Two of these close on an item in a service robot's gripper, staying parallel as they move. Each hangs on two pairs of links. Zero is the upper pin's axis, at mid-width; x points away from the other jaw, z up toward the wrist, y along the pins.

- Pins: 4 mm, 34 mm long, at (0, 0) and (−14, −21) in x and z. They are pressed into the links, and the jaw turns on them. They are put in from the side.
- Links: 4 mm thick, from y = ±13 to ±17. They swing 50° from upright, in a plane square to the pins. Their round ends reach 5.5 mm from the upper pin's axis, and 5 mm from the lower one's.
- A rubber pad, 2 mm thick, is glued on. Its gripping face is at x = −24, from z = −32 to −61, 56 mm wide at the top and narrowing downward.
- Grip: 40 N, anywhere on the pad. Items weigh up to 2 kg.
- The robot is rented out, so expect knocks.
- 400 a year.

With 40 N to carry, nylon is strong enough, and it gives a little when the hand is knocked. Sintering in PA12 makes the blade and its hinge in one piece; only the two pin eyes are reamed afterwards, to 4.03 mm, and the lug's sides are filed down to 25.7 mm where it comes out wider. Then it is painted, with the eyes, the lug's sides and the pad's seat masked: a coat of only 0.015 mm would take up the eyes' 0.03 mm of play and jam the pins, and the pad would hold only as well as the paint.

The blade is a broad leaf, up to 77 mm wide, so the pad is backed right to its edges. Seen from the side it tapers from about 14 mm to 4 mm at the tip, which slips between items on a shelf and is thick where the bending is greatest.

In the middle, a lug 25.7 mm wide carries both pins and fits between the links with 0.15 mm a side. Sintering alone holds its width only to about ±0.3 mm, which could take up all of that play; hence the filing. A lug that comes out narrow, at 25.4 mm, has 0.3 mm a side, which does no harm. Beside it the blade is cut away out to y = ±17.5, so the links can swing.

The lower pin lies behind the blade's flanks. Holes of 4.6 mm through them let it be driven in from the side.

CAD program (CadQuery, mm):

```python
"""Jaw. x = 0 is midway between the two jaws, and the upper pin's axis lies at x = 24, z = -404; the axes point as in the brief."""

from math import acos, atan2, cos, hypot, sin
import cadquery as cq

PIVOT = (23, -348)
IDLER = (9, -369)
STROKE = (1, -56)
LINK_Y = 13
LINK_SHEET = 4
PADDLE = ((0, -468), (20, -463), (40, -424), (30, -411))
SLIP = 0.03
FAR = 2000


def belt(circles):
    """A closed wire on XZ that runs anticlockwise round (x, z, radius) circles as a belt does."""
    runs = []
    for (u, v, r), (s, t, q) in zip(circles, [*circles[1:], circles[0]]):
        angle = atan2(t - v, s - u) - acos((r - q) / hypot(s - u, t - v))
        c, n = cos(angle), sin(angle)
        runs.append(((u + r * c, v + r * n), (s + q * c, t + q * n)))
    wire = cq.Workplane("XZ").moveTo(*runs[0][0]).lineTo(*runs[0][1])
    for start, end in runs[1:]:
        wire = wire.tangentArcPoint(start, relative=False).lineTo(*end)
    return wire.tangentArcPoint(runs[0][0], relative=False).close()


def jaw_pins():
    return [(x + STROKE[0], z + STROKE[1]) for x, z in (PIVOT, IDLER)]


outer, inner = jaw_pins()
lug, tip, root = LINK_Y - 0.15, PADDLE[0][1], PADDLE[-1][1]

jaw = (
    cq.Workplane("YZ", origin=(2, 0, 0))
    .polyline([*PADDLE, *((-y, z) for y, z in reversed(PADDLE[1:]))])
    .close()
    .extrude(18)
)
jaw = jaw.edges("|X").edges(">>Z[1]").fillet(22)
jaw = jaw.edges("|X").edges(">Y or <Y").fillet(8)
jaw = jaw.edges("|X").edges(">Z").fillet(4)

side_profile = (
    cq.Workplane("XZ")
    .polyline([(2, root + 1), (2, tip - 1), (6, tip - 1), (17, -436), (15, root + 1)])
    .close()
    .extrude(FAR, both=True)
    .edges("|Y")
    .edges(">X")
    .fillet(30)
)
jaw = jaw.intersect(side_profile)

link_slot = cq.Workplane("XY", origin=(0, 0, inner[1] - 6)).box(
    FAR, 2 * (LINK_Y + LINK_SHEET + 0.5), 6 - inner[1], centered=(False, True, False)
)
jaw = jaw.cut(link_slot)

jaw = jaw.union(belt([(*outer, 6), (*inner, 6.5), (9, -444, 3), (20, -424, 4)]).extrude(lug, both=True))

jaw = jaw.cut(cq.Workplane("XZ").pushPoints(jaw_pins()).circle((4 + SLIP) / 2).extrude(lug, both=True))
for side in (1, -1):
    jaw = jaw.cut(
        cq.Workplane("XZ", origin=(0, side * lug, 0))
        .pushPoints(jaw_pins())
        .circle(4.6 / 2)
        .extrude(-side * PADDLE[2][0])
    )

result = jaw
```
